- Job: inside a joint drive, it joins a ball screw's nut to the ropes that turn the joint, and rides on a rail.
- Datum: screw axis. x points to the rail, y sideways; height 0 is the underside of the nut's 20 mm body.
- Nut: M18 × 1 nose, 8 mm long, below height 0. It must not turn.
- Rail block: face at x 14.5, with a 0.3 mm shim on it; M3 threads at y ±7.5, heights ±13.
- Two rope pairs pull up at x −9, y ±9.5. Their 4.8 mm barrels slide through for tensioning, with nuts below.
- Two pairs, each 3.4 mm wide, pull down at x −12, y ±3. They hang from 4.8 mm stops and arrive with both ends already fitted.
- Each pair pulls up to 1 kN, one direction at a time. If one pair fails, the other must hold the joint alone, at 2 kN.
- Side plates stand at y ±14.
- Yearly need: 240.

A T shape does the job: an 8 mm upright across the screw, and a 2.9 mm base, 34 mm long, on the rail block. It is 26.4 mm wide, which leaves 0.8 mm to each side plate.

The upright is threaded M18 × 1 through its full thickness, and an M3 set screw from the side locks the nut. The upward ropes' barrels slide in 5.1 mm holes. The downward pairs cannot be threaded through with their ends on, so they enter 3.6 mm slots from the front.

Straight on the upright, a stop would bear on about 5 mm², allowing for its 0.2 mm chamfer. Only 1.4 mm² of that lies beside the ropes; the rest is behind them and cannot balance their pull. 1 kN on 1.4 mm² gives over 700 MPa, against about 500 MPa yield for 7075-T6, and one pair alone doubles it. The slot's edges would crush and the stop would tip forward.

So each stop stands on a hardened steel C washer, 6 × 4.6 × 2 mm, its corners rounded to 1 mm. The washers' 1.8 mm slots, 4.8 mm deep, open sideways, so they carry the stop before and behind the ropes. Each is slipped on under its stop before the ropes enter the carriage. The drives need 480 of them a year.

Both washers lie in one pocket, 12.2 mm wide and 3.5 mm deep, from x −14.7 to −9.7. It leaves them 0.2 mm of play sideways and 0.4 mm fore and aft, lets them in past the nut's body and keeps the stops just clear of it. The wall between pocket and nut thread is 0.7 mm at its thinnest.

The washers' ends press on the aluminium with up to about 190 MPa, or 380 MPa when one pair holds alone. That settles the alloy. The washer's front arm, which bridges the slot, then bends at about 860 MPa, so the washers are hardened to 45 HRC.

Both rope sets lie evenly about the screw, so they do not yaw the block while both pairs hold. One upward pair alone yaws it with up to 2 kN × 9.5 mm = 19 N m. With the washers right forward, the pitching moment is at most 2 kN × 12.5 mm = 25 N m.

It is milled from both ends, slotted from the front and anodised.

The model, in build123d:

```python
"""Carriage. Each way, the two pairs of ropes straddle the screw and pull close beside it, so that the rail's block takes little pitch and, while both pairs hold, no yaw."""

import math
from build123d import *

CLEAR = {2: 2.2, 2.5: 2.9, 3: 3.4, 4: 4.5, 5: 5.5, 6: 6.6, 8: 9}
RAIL_BED = 24.5
ROPE_D = 1.6
ROPE_INSETS = (9, 12)
ROPE_Z = (9.5, 3)
GROOVE_W = 3.6
BLOCK_H = 10
BLOCK_HOLES = [(y, z) for y in (-7.5, 7.5) for z in (-13, 13)]
CARRIAGE_HALF, CARRIAGE_L, UPRIGHT_T, CARRIAGE_BASE, CARRIAGE_SHIM = 13.2, 34, 8, 2.9, 0.3
ROPE_STOP_SEAT = 1.5
STOP_WASHER_T = 2
STOP_POCKET = (-14.7, -9.7, -6.1, 6.1, 1)  # x, y and corner radius
STUD_D = 4.8


def sin(a):
    return math.sin(math.radians(a))


def tan(a):
    return math.tan(math.radians(a))


def rect(x0, x1, y0, y1, r=0):
    return [(x0, y0, r), (x1, y0, r), (x1, y1, r), (x0, y1, r)]


def facing(axis, at):
    """A plane square to an axis; points on it are (y, z), (x, z) or (x, y)."""
    return {"X": Plane.YZ.offset(at), "Y": Plane.XZ.offset(-at), "Z": Plane.XY.offset(at)}[axis]


AXES = {"X": Vector(1, 0, 0), "Y": Vector(0, 1, 0), "Z": Vector(0, 0, 1)}


def spots(side, at, points):
    """Places on a face, their z pointing out of it: side is "+Z", "-X" and so on."""
    out = AXES[side[1]] * (1 if side[0] == "+" else -1)
    plane = facing(side[1], at)
    return [Plane(plane.from_local_coords(p), x_dir=plane.x_dir, z_dir=out).location for p in points]


def outline(corners):
    """A face from corners (x, y) or (x, y, radius)."""
    points, marks, edges = [Vector(*c[:2]) for c in corners], [], []
    for k, (p, c) in enumerate(zip(points, corners)):
        r = c[2] if len(c) > 2 else 0
        back, on = (points[k - 1] - p).normalized(), (points[(k + 1) % len(points)] - p).normalized()
        half = back.get_angle(on) / 2
        marks.append((p + back * r / tan(half), p + (back + on).normalized() * (r / sin(half) - r), p + on * r / tan(half)) if r else (p, None, p))
    for (start, middle, end), following in zip(marks, marks[1:] + marks[:1]):
        if middle is not None:
            edges.append(Edge.make_three_point_arc(start, middle, end))
        if (following[0] - end).length > 1e-5:
            edges.append(Edge.make_line(end, following[0]))
    return Face(Wire(edges))


def pad(corners, start, end, axis="Z", mode=Mode.ADD):
    extrude(facing(axis, start) * outline(corners), end - start, dir=AXES[axis], mode=mode)


def pocket(corners, start, end, axis="Z"):
    pad(corners, start, end, axis, Mode.SUBTRACT)


def boss(d, start, end, points=((0, 0),), axis="Z", mode=Mode.ADD):
    extrude([facing(axis, start) * (Pos(*p) * Face(Wire.make_circle(d / 2))) for p in points], end - start, dir=AXES[axis], mode=mode)


def bore(d, start, end, points=((0, 0),), axis="Z"):
    boss(d, start, end, points, axis, Mode.SUBTRACT)


def sink(side, at, points, profile):
    cutter = Solid.revolve(Plane.XZ * outline(profile), 360, Axis.Z)
    add([place * cutter for place in spots(side, at, points)], mode=Mode.SUBTRACT)


def drill(side, at, points, d, depth, point=False, mouth=0):
    """Holes into a face, with a drill's point if blind, and a 90 degree countersink or lead-in of diameter mouth."""
    top = [(mouth / 2, 0), (d / 2, (d - mouth) / 2)] if mouth else [(d / 2, 0)]
    sink(side, at, points, [(0, 0), *top, (d / 2, -depth), (0, -depth - point * d / 2 / tan(59))])


CARRIAGE_BACK = RAIL_BED - BLOCK_H - CARRIAGE_SHIM
ROPE_ENDS = [[(-inset, s * z) for s in (-1, 1)] for inset, z in zip(ROPE_INSETS, ROPE_Z)]
ROPE_SLOT_END = ROPE_D / 2 + 0.1 - ROPE_INSETS[1]

with BuildPart() as carriage:
    pad(rect(CARRIAGE_BACK - CARRIAGE_BASE, CARRIAGE_BACK, -CARRIAGE_HALF, CARRIAGE_HALF), -CARRIAGE_L / 2, CARRIAGE_L / 2)
    pad([(CARRIAGE_BACK, -CARRIAGE_HALF), (CARRIAGE_BACK, CARRIAGE_HALF), (-11.5, CARRIAGE_HALF), (-15.5, 5.5), (-15.5, -5.5), (-11.5, -CARRIAGE_HALF)], -UPRIGHT_T, 0)
    bore(18, -UPRIGHT_T, 0)  # M18 x 1, the ball nut's nose
    bore(STUD_D + 0.3, -UPRIGHT_T, 0, ROPE_ENDS[0])
    pocket(rect(*STOP_POCKET), -ROPE_STOP_SEAT - STOP_WASHER_T, 0)  # for both rope stops, each on a hardened C washer that bridges its slot
    for _, y in ROPE_ENDS[1]:
        pocket(rect(-20, ROPE_SLOT_END, y - GROOVE_W / 2, y + GROOVE_W / 2), -UPRIGHT_T, 0)
    bore(3, 0, CARRIAGE_HALF, [(0, -UPRIGHT_T / 2)], "Y")  # the set screw that locks the ball nut
    drill("+X", CARRIAGE_BACK, BLOCK_HOLES, CLEAR[3], CARRIAGE_BASE)

result = carriage.part
```
